Slag, sparks and small cut pieces fall about 330 mm from a laser cutting table into a row of hoppers; this plate is one of the two sloping short walls of a hopper, of which the row has two this small. It hangs on the vertical face of a frame member, in a bay 580 mm long between two cross members. Taking the line where it starts on that face as datum, the edge of the outlet lies 255 mm out and 250 mm down, and the outlet is 70 mm long in the bay's direction. Walls of the same slope stand on both cross members and meet it at the corners. Pieces are narrow enough to pass slats at 50 mm pitch. 800 a year.

Everything here follows from getting hot slag to slide to a small outlet. The plate falls 250 mm over 250 mm, a 45-degree slope, and stops 3 mm short of the outlet's edge in plan.

It is laser cut from 3 mm S235 and folded once. The 18 mm flange above the fold lies flat on the frame member, so the plate can be placed and welded without a jig for its angle.

Both ends are mitred to meet the neighbouring walls: the plate narrows from 570 mm at the top to 75 mm at the foot. At the top this leaves 5 mm to each cross member, room for the next wall's 3 mm sheet. Narrow pieces pass the outlet, but a long one can lie across it and must be pulled out by hand.

The part in FreeCAD (millimetres):

```python
"""Short hopper side."""

import math
import FreeCAD as App
import Part
from FreeCAD import Vector

POST_Y = (220, 1470, 2720, 4380)
CROSS, CROSS_Y = 100, (*POST_Y[:3], 3400)
BAYS = [(a + CROSS / 2, b - CROSS / 2) for a, b in zip(CROSS_Y, CROSS_Y[1:])]
HOPPER_DROP = 250
HOPPER_FLANGE = 18
HOPPER_T = 3
RIGHT = Vector(1, 0, 0)
SIGNS = (1, -1)

length = BAYS[2][1] - BAYS[2][0]

half, start, run = length / 2 - HOPPER_T - 2, 3.5, HOPPER_DROP * math.sqrt(2)

# The bend turns 45 degrees; both its arcs share one centre
inside = HOPPER_T
outside = inside + HOPPER_T
centre = Vector(-half, outside, outside * math.tan(math.radians(22.5)))


def on_bend(radius, angle):
    a = math.radians(angle)
    return centre + Vector(0, radius * math.cos(a), radius * math.sin(a))


# Section of the folded sheet, in the YZ plane at the left end
outer = [on_bend(outside, a) for a in (180, 202.5, 225)]
inner = [on_bend(inside, a) for a in (225, 202.5, 180)]
offset = HOPPER_T / math.sqrt(2)
top_outer = Vector(-half, 0, HOPPER_FLANGE)
top_inner = Vector(-half, HOPPER_T, HOPPER_FLANGE)
low_outer = Vector(-half, HOPPER_DROP, -HOPPER_DROP)
low_inner = low_outer + Vector(0, offset, offset)

section = Part.Wire([
    Part.LineSegment(top_outer, outer[0]).toShape(),
    Part.Arc(*outer).toShape(),
    Part.LineSegment(outer[2], low_outer).toShape(),
    Part.LineSegment(low_outer, low_inner).toShape(),
    Part.LineSegment(low_inner, inner[0]).toShape(),
    Part.Arc(*inner).toShape(),
    Part.LineSegment(inner[2], top_inner).toShape(),
    Part.LineSegment(top_inner, top_outer).toShape(),
])
part = Part.Face(section).extrude(RIGHT * (2 * half))

for s in SIGNS:
    corners = [(s * half, start), (s * (half - HOPPER_DROP), start + run), (s * half, start + run)]
    points = [Vector(x, y, -2 * HOPPER_T) for x, y in corners]
    mitre = Part.Face(Part.makePolygon(points + points[:1])).extrude(Vector(0, 0, 4 * HOPPER_T))
    mitre.rotate(Vector(0, 0, 0), RIGHT, -45)
    part = part.cut(mitre)

result = part.removeSplitter()
Part.show(result)
```
